This part ties the ball nut of a welding robot's long axis to the carriage above it. Measure from the screw's axis at the nut's flange face; x runs along the screw, y across, z up.

- Nut: body 58 mm, flange screws M8 on a 74 mm circle at 30, 150, 210 and 330 degrees.
- Carriage: underside at z = 47.5, with three M10 screws at y = 44 and x = -10, -31 and -52.
- A fixed dust cover lies between, from z = 40.5 to 43.5. It ends at y = 26.
- Two inductive limit switches on the bed look upward, with their faces at z = -42. They sense steel within 5 mm and must be tripped by this part.
- Thrust: 1,620 N at peak, both ways.
- 60 a year.

The dust cover decides the shape. The body stops at z = 36, which leaves 4.5 mm under the cover. A neck from y = 29 to 58 rises behind the cover's edge with 3 mm to spare and meets the carriage.

Thrust at the neck's root gives 1,620 x 36 = 58 N m. On a section 62 mm long and 29 mm wide that is about 3 MPa, and the neck's offset to one side adds about 5 MPa in twist, so stiffness and room for the three M10 threads set the size.

The underside lies at z = -39.5, 2.5 mm over the switches. Being mild steel, it trips them without a separate flag.

The part is sawn from 110 x 90 bar and milled: first the nut's face with its 58 mm bore and M8 threads, then the top with its neck. The face and bore come from one set-up, so the nut sits square. It is blackened.

The part in CadQuery (millimetres):

```python
"""Nut housing."""

import math
import cadquery as cq

PITCH = {3: 0.5, 4: 0.7, 5: 0.8, 6: 1, 8: 1.25, 10: 1.5, 12: 1.75, 16: 2}
TAP_DRILL = {3: 2.5, 4: 3.3, 5: 4.2, 6: 5, 8: 6.8, 10: 8.5, 12: 10.2, 16: 14}
LEAD_IN = 0.5
PEDESTAL_TOP = 995
SEAT_BAR_TOP = PEDESTAL_TOP + 1
BED_T = 19.5  # 20 plate, ground on both faces
BED_TOP = SEAT_BAR_TOP + BED_T
GUIDE_25_TOP = 40
SCREW_32_NUT = 58
SCREW_32_CIRCLE = 74
SCREW_32_BOLT = 8
SCREW_32_ANGLES = (30, 150, 210, 330)
RAIL_PAD_H = 55.5
X_SCREW_H = 48
X_SCREW_Z = BED_TOP + X_SCREW_H
CARRIAGE_Z = BED_TOP + RAIL_PAD_H + GUIDE_25_TOP
NUT_HOUSING_L = 62
NUT_HOUSING_Y = (-52, 58)
NUT_HOUSING_Z = (-39.5, 36)
NUT_NECK_Y = 29
NUT_HOUSING_BOLTS = [(x, 44) for x in (-52, -31, -10)]


def on_circle(diameter, angles=(45, 135, 225, 315)):
    return [(diameter / 2 * math.cos(math.radians(a)), diameter / 2 * math.sin(math.radians(a))) for a in angles]


def tap(face, points, size, depth):
    """Blind threads, drilled three pitches deeper."""
    return (
        face.pushPoints(points)
        .circle(TAP_DRILL[size] / 2)
        .cutBlind(-(depth + 3 * PITCH[size]))
        .pushPoints(points)
        .circle(size / 2)
        .cutBlind(-depth)
    )


top = CARRIAGE_Z - X_SCREW_Z
housing = (
    cq.Workplane("YZ")
    .polyline([
        (NUT_HOUSING_Y[0], NUT_HOUSING_Z[0]),
        (NUT_HOUSING_Y[1], NUT_HOUSING_Z[0]),
        (NUT_HOUSING_Y[1], top),
        (NUT_NECK_Y, top),
        (NUT_NECK_Y, NUT_HOUSING_Z[1]),
        (NUT_HOUSING_Y[0], NUT_HOUSING_Z[1]),
    ])
    .close()
    .extrude(-NUT_HOUSING_L)
)

# A bore that fits, with its lead-in.
housing = housing.faces(">X").workplane(origin=(0, 0, 0)).hole(SCREW_32_NUT)
housing = housing.faces(">X").edges("%CIRCLE").chamfer(LEAD_IN)

housing = tap(
    housing.faces(">X").workplane(origin=(0, 0, 0)),
    on_circle(SCREW_32_CIRCLE, SCREW_32_ANGLES),
    SCREW_32_BOLT,
    18,
)
housing = tap(housing.faces(">Z").workplane(origin=(0, 0, 0)), NUT_HOUSING_BOLTS, 10, 19)

result = housing
```
